- Four of these under a removable liquid tank guide it on to a robot and hold it sideways. Off the robot the tank stands on them.
- Datum: the tank's flat underside, z = 0.
- Tank: HDPE, 4 mm wall, with a 16 mm hole for each foot.
- On the robot each foot enters a closed cup with a 31 mm bore, whose floor is at z = −36. The tank's underside, not the feet, carries the weight there.
- A valved coupling beside them reaches z = −28. Off the robot the stem that opens its valve stands out 3 mm further, to z = −31. The coupling meets its seal in the last 15 mm of lowering and may then be at most 2 mm off centre. It must never bear weight.
- Load: the 22 kg tank set down on one foot (216 N), or dragged, with 70 N sideways at the tip.
- Liquid: oxidising disinfectant.
- 800 a year.

The foot has to join an HDPE tank without a leak, so it is solid HDPE, turned from rod and spin welded. A 15.9 mm spigot fills the tank's hole and ends flush with its inner face, and the full 30 mm shoulder bears on the outside. Dragging gives 70 N × 35 mm = 2.45 N m. The spigot alone would see 6 MPa from that, well below what HDPE bears.

The length is 35 mm. It is nearly 4 mm more than the coupling with its stem out, so the coupling hangs clear, and its valve stays shut, when the tank stands on a floor. It is also 1 mm less than the cup's depth, so the weight stays on the tank's underside.

The upper 12 mm is straight, 30 mm across, with 0.5 mm of play all round in the cup. Below it the foot tapers to 20 mm, so it finds the cup from 5 mm off. When the coupling meets its seal, the taper has already brought the tank to within about 1.5 mm, inside the 2 mm allowed.

CAD program (build123d, mm):

```python
"""Tank foot. Its taper finds the cup before the coupling meets its seal; off the robot the tank stands on it. z = 0 is the tank's underside."""

from build123d import *

TANK_WALL = 4
FOOT = (30, 35)
FOOT_SHANK = 12
FOOT_TIP = 20
FOOT_HOLE = 16
GLUE_PLAY = 0.1


def turned(*points):
    """The half section of a round piece, from (diameter, z) corners; a third number chamfers a corner."""
    with BuildSketch(Plane.XZ, mode=Mode.PRIVATE) as half:
        corners = [Vector(p[0] / 2, p[1]) for p in points]
        outline = []
        for k, (corner, point) in enumerate(zip(corners, points)):
            sides = (corners[k - 1], corners[(k + 1) % len(corners)])
            outline += [corner + (side - corner).normalized() * point[2] for side in sides] if point[2:] else [corner]
        Polygon(*outline, align=None)
    return half.sketch


(d, long), spigot = FOOT, FOOT_HOLE - GLUE_PLAY
with BuildPart() as foot:
    revolve(turned((0, -long), (FOOT_TIP, -long, 1), (d, -FOOT_SHANK), (d, 0), (spigot, 0), (spigot, TANK_WALL, 0.5), (0, TANK_WALL)), Axis.Z)

result = foot.part
```
